In a ride-on scrubber this upright shaft takes the rider's steering from a universal joint down to a pinion. Heights are in mm above the pinion's lower face.

- Pinion: bore 16 with a 5 mm keyway, from 0 to 33.8. It hangs below the lowest bearing and must not drop off. Its tooth force acts at 10.
- Plain bushes, bore 20.1: from 34.5 to 46 and from 308.5 to 320.
- Joint: a 20 mm bore from 320 to 346, closed above, with a 6 mm cross hole at 333.
- Worst torque: 30 N m, with both hands pulling against the steering stop. The pinion's pitch radius is 18 mm.
- The shaft turns less than one turn each way, in a dry column.
- Yearly need: 300.

Both bushes and the joint want 20 mm, so I start from 20 mm bright C45 bar and leave most of its 345.5 mm length as drawn. Only the pinion's seat is turned down, to 16 mm.

The shoulder at 33.8 mm is the weakest place. The tooth force is 30 / 0.018 / cos 20° = 1,770 N, acting 23.8 mm below it. That gives 42 N m, or 105 MPa in bending, which C45 bears easily.

A 5 by 25 mm key seat carries the torque. To keep the pinion on, the lower end is tapped M6, 14 mm deep. The shaft stops 0.5 mm short of the pinion's face, so a screw and washer pull the pinion against the shoulder and not against the shaft's end. At the top, a 6 mm cross hole, 13 mm from the end, matches the joint's.

CAD program (CadQuery, mm):

```python
"""Lower shaft, upright on the Z axis. Z counts from the ground: the pinion's lower face lies at GEAR_Z, 320."""

import math
import cadquery as cq


def tan(degrees):
    return math.tan(math.radians(degrees))


LEAD_IN = 0.5
KINGPIN_Y = 200
WHEEL_Y = 290
WHEEL_Z = 1080
RAKE = 25
PRESS = 0.02
MODULE = 2
PINION_TEETH = 18
SHAFT_AHEAD = 90  # this shaft stands so far ahead of the kingpin, the pivot about which the driven wheel steers
SHAFT_Y = KINGPIN_Y - SHAFT_AHEAD
JOINT_Z = WHEEL_Z - (WHEEL_Y - SHAFT_Y) / tan(RAKE)
GEAR_Z = 320
PINION = [(MODULE * (PINION_TEETH + 2), 0, 20), (30, 20, 33.8)]
SHAFT_D = 20
YOKE_PIN = 41
YOKE_FLOOR = 28
SHAFT_END_GAP = 0.5
END_THREAD = 14
LOWER_SHAFT = [(16, GEAR_Z + SHAFT_END_GAP, GEAR_Z + PINION[-1][2]), (SHAFT_D, GEAR_Z + PINION[-1][2], JOINT_Z - YOKE_FLOOR)]
KEYS = {16: (5, 5, 3, 25), 20: (6, 6, 3.5, 25), 30: (8, 7, 4, 22)}  # DIN 6885 by shaft: width, height, depth in the shaft, length
KEY_RISE = 15


def turned(step, eased):
    """A turned step (diameter, from, to), with a lead-in on the eased edges."""
    d, z0, z1 = step
    return (
        cq.Workplane("XY", origin=(0, 0, z0))
        .circle(d / 2)
        .extrude(z1 - z0)
        .faces(eased)
        .edges()
        .chamfer(LEAD_IN)
    )


def key_seat(d, z, tight=PRESS):
    """The DIN 6885 seat, P9 wide, on the +X side of a shaft along Z."""
    width, _, depth, length = KEYS[d]
    return (
        cq.Workplane("YZ", origin=(d / 2 - depth, 0, z))
        .slot2D(length, width - tight, 90)
        .extrude(10)
    )


journal, body = LOWER_SHAFT
pin_hole = cq.Workplane("YZ", origin=(0, 0, JOINT_Z - YOKE_PIN)).circle(6 / 2).extrude(SHAFT_D, both=True)
end_hole = cq.Workplane("XY", origin=(0, 0, journal[1])).circle(6 / 2).extrude(END_THREAD)

result = (
    turned(journal, "<Z")
    .union(turned(body, "<Z or >Z"))
    .cut(key_seat(16, GEAR_Z + KEY_RISE))
    .cut(pin_hole)
    .cut(end_hole)
)
```
